A serving robot's trays and head stand on two upright columns. This part joins one column to the steel deck below.

Datum: the point on the deck right below the middle of the column's inner face at height 75; heights are from the deck.

- Deck: four M6 threads, 34 mm fore and aft of the datum, 27 and 47 mm inboard. The head of an M8 screw, 13 mm across and 8 high, stands on the deck 27 mm straight inboard of the datum.
- Column: a flat inner face, 60 mm wide, leaning 10 degrees back. Its lower end is 40 mm up.
- Four M6 screws come through the column from outside, 17 mm fore and aft, at heights 62 and 87.
- Two 5 mm dowels, held firmly in this part, set the lean. They stand 22 mm fore and aft at height 75.
- Cables up to 8 mm thick pass from inboard into the column's open lower end.
- Load: 75 N sideways, either way, 960 mm above the deck.
- Dry indoor space; 6,000 a year.

The sideways push is what sizes this foot: 75 N × 960 mm = 72 N m at the deck.

I cut it from 6 mm S235 by laser and bend it once, to an inner radius of 9. A slot 24 wide runs up to height 50, so cables pass under the column's end at 40. It also splits the base into two toes, each 38 wide, which pass the M8 screw's head with 5.5 to spare on either side. The bend therefore has 76 × 6² / 6 = 456 mm³, and sees 158 MPa. Across the screw holes next to it 377 mm³ is left, which sees 191 MPa against a yield of 235. That is why the foot is 100 wide at the deck, though it narrows to 56 at the top, where it just has to hold the column's bolts and dowels.

The upright leg is tapped M6, so the column's screws need no nuts. The dowel holes are reamed to 4.98 for a press fit. This is done after bending, since a bend would shift their height over the deck and their squareness. Zinc plating protects the steel.

The model, in FreeCAD:

```python
"""Column foot. Its back, y = 0, lies on the column. Cables pass the slot."""

import FreeCAD as App
import Part
from FreeCAD import Vector

CLEAR = {3: 3.4, 4: 4.5, 5: 5.5, 6: 6.6, 8: 9}  # clearance holes
FOOT_W = 100
FOOT_D = 58
FOOT_T = 6
FOOT_H = 97
FOOT_SLOT = 24
FOOT_SCREWS = [(a, b) for a in (-34, 34) for b in (-27, -47)]  # from the middle of the foot's back
COLUMN_BOLTS = [(a, h) for a in (-17, 17) for h in (62, 87)]
DOWEL_PRESS = 4.98
DOWELS = [(a, 75) for a in (-22, 22)]


def prism(points, way):
    """A polygon through the points, extruded."""
    return Part.Face(Part.makePolygon(points + points[:1])).extrude(way)


def rounded(solid, radius, middles):
    """The solid with a fillet on the edges that have these midpoints."""
    edges = [e for e in solid.Edges if any((e.CenterOfMass - m).Length < 0.01 for m in middles)]
    return solid.makeFillet(radius, edges)


# the bent plate; the inner radius of the bend is 1.5 t
bend = 1.5 * FOOT_T
section = [(-FOOT_D, 0), (0, 0), (0, FOOT_H), (-FOOT_T, FOOT_H), (-FOOT_T, FOOT_T), (-FOOT_D, FOOT_T)]
foot = prism([Vector(-FOOT_W / 2, y, z) for y, z in section], Vector(FOOT_W, 0, 0))
foot = rounded(foot, bend + FOOT_T, [Vector(0, 0, 0)])
foot = rounded(foot, bend, [Vector(0, -FOOT_T, FOOT_T)])

# its outline, seen from the front
corners = [(FOOT_W / 2, -1), (FOOT_W / 2, 45), (28, FOOT_H), (-28, FOOT_H), (-FOOT_W / 2, 45), (-FOOT_W / 2, -1)]
front = prism([Vector(x, -70, z) for x, z in corners], Vector(0, 140, 0))
front = rounded(front, 20, [Vector(x, 0, 45) for x in (-FOOT_W / 2, FOOT_W / 2)])
front = rounded(front, 6, [Vector(x, 0, FOOT_H) for x in (-28, 28)])
foot = foot.common(front)

slot = Part.makeBox(FOOT_SLOT, 140, 100, Vector(-FOOT_SLOT / 2, -70, -50))
slot = rounded(slot, 10, [Vector(x, 0, 50) for x in (-FOOT_SLOT / 2, FOOT_SLOT / 2)])

cuts = [slot]
for d, spots in ((6, COLUMN_BOLTS), (DOWEL_PRESS, DOWELS)):
    for a, h in spots:
        cuts.append(Part.makeCylinder(d / 2, FOOT_T + 2, Vector(a, 1, h), Vector(0, -1, 0)))
for a, b in FOOT_SCREWS:
    cuts.append(Part.makeCylinder(CLEAR[6] / 2, FOOT_T + 2, Vector(a, b, -1)))

for tool in cuts:
    foot = foot.cut(tool)

result = foot.removeSplitter()
Part.show(result)
```
